A robot's gripper is held together as a sandwich: a lower plate, the ears of a small servo with a wrist mount on each side, and this upper piece. Datum: the middle of the ears, x along the servo, y across.
- Servo case 22.5 x 12 mm, passing up through the piece; its flat lead, three 1 mm cores, leaves at the +x end.
- Ears 2.5 mm thick, 32 x 12 mm over all.
- Clamp screws M3 at (±14.5, ±7.7).
- Mounts 3 mm thick, inner faces at y = ±8.475, outer at ±11.475. Each has an upright block 9 mm wide at x = 0 and arms level with the ears.
- Wrist screws end level with the mounts' inner faces, at this piece's height.
- Forearms pass 0.05 mm outside the mounts.
- The servo can stall at 0.18 N m.

We need one; it works in a dry room.

This piece presses on the ears and on both mounts at once, and keeps the mounts from sliding. I laser-cut it from 3 mm acrylic, 37 x 22.55 mm with 3 mm corners. Its long edges stop 0.2 mm inside the mounts' outer faces, so the forearms cannot catch on it.

The case window is 23 x 12.5 mm. A notch 2 mm deep and 5 wide at its +x end lets the lead by. In each long edge, an open notch 9.2 mm long takes a mount's block and fixes it along the gripper.

The wrist screws end right against this edge, and a thin sheet would let them touch. So each notch has a small relief, 4 mm wide and 0.5 deep, for the tip.

The four 3.3 mm holes leave under 2 mm to the edge. The screws must go to nuts and take only about 0.05 N m; a normal M3 torque could crack the piece. So light a torque will not keep the nuts from working loose, so they get a thread locker made for plastics; the common kind can craze acrylic.

CAD program (FreeCAD, mm):

```python
"""Grip collar. Its underside is at z = 0, which is 1.25 above the middle of the ears."""

import FreeCAD as App
import Part
from FreeCAD import Vector

SHEET = 3  # acrylic, for the chassis and the arm
CLEAR = 3.3
FIT = 0.2  # play of a tab in its slot
PLAY = 0.05  # on each face of a link: its screw is run home and eased back a fifth of a turn
LAYER = SHEET + PLAY
SPLINE_TOP = 11.7
HORN_THICK = 1.5
WINDOW = (23, 12.5)
LEAD_NOTCH = (2, 5)
HORN_TOP = SPLINE_TOP + HORN_THICK
TURRET_HALF = 24  # half the space between the two upright plates that carry the robot's arm
V_CRANK = TURRET_HALF + 2 * SHEET - SPLINE_TOP
V_ELBOW_ROD = V_CRANK - LAYER
V_LEFT_FOREARM = V_ELBOW_ROD - LAYER
V_LEFT_LEVER = V_LEFT_FOREARM - LAYER
V_RIGHT_LEVER = HORN_TOP - TURRET_HALF
WEB_W = V_LEFT_LEVER - SHEET - V_RIGHT_LEVER
GRIP_W = WEB_W + 2 * SHEET
FLUSH_W = GRIP_W - 2 * FIT  # of what ends in the faces over which the forearms pass
GRIP_HALF_LONG, GRIP_SCREWS = 18.5, (14.5, 7.7)
MOUNT_BLOCK = 9
TIP_RELIEF = (4, 0.5)  # in the collar, for the tips of the wrist screws


def cutter(length, width, x=0, y=0):
    """A box centred on (x, y) that goes right through the sheet."""
    return Part.makeBox(length, width, SHEET + 2, Vector(x - length / 2, y - width / 2, -1))


def holes(diameter, *points):
    return [Part.makeCylinder(diameter / 2, SHEET + 2, Vector(x, y, -1)) for x, y in points]


def slots(length, width, *points):
    """Slots for tabs of this size."""
    return [cutter(length + FIT, width + FIT, x, y) for x, y in points]


def plus_minus(size):
    return (-size / 2, size / 2)


GRIP_FRONT, GRIP_REAR = [[(end * GRIP_SCREWS[0], side * GRIP_SCREWS[1]) for side in (1, -1)] for end in (1, -1)]


def gripper_cuts():
    return [
        cutter(*WINDOW),
        *slots(MOUNT_BLOCK, SHEET, (0, (GRIP_W - SHEET + FIT) / 2), (0, -(GRIP_W - SHEET + FIT) / 2)),
        *holes(CLEAR, *GRIP_FRONT, *GRIP_REAR),
    ]


collar = Part.makeBox(2 * GRIP_HALF_LONG, FLUSH_W, SHEET, Vector(-GRIP_HALF_LONG, -FLUSH_W / 2, 0))
collar = collar.makeFillet(3, [e for e in collar.Edges if e.BoundBox.ZLength > SHEET / 2])

cuts = gripper_cuts()
for v in plus_minus(WEB_W):
    cuts.append(cutter(TIP_RELIEF[0], 2 * TIP_RELIEF[1], 0, v))
cuts.append(cutter(2 * LEAD_NOTCH[0], LEAD_NOTCH[1], WINDOW[0] / 2, 0))
for cut in cuts:
    collar = collar.cut(cut)

result = collar.removeSplitter()
Part.show(result)
```
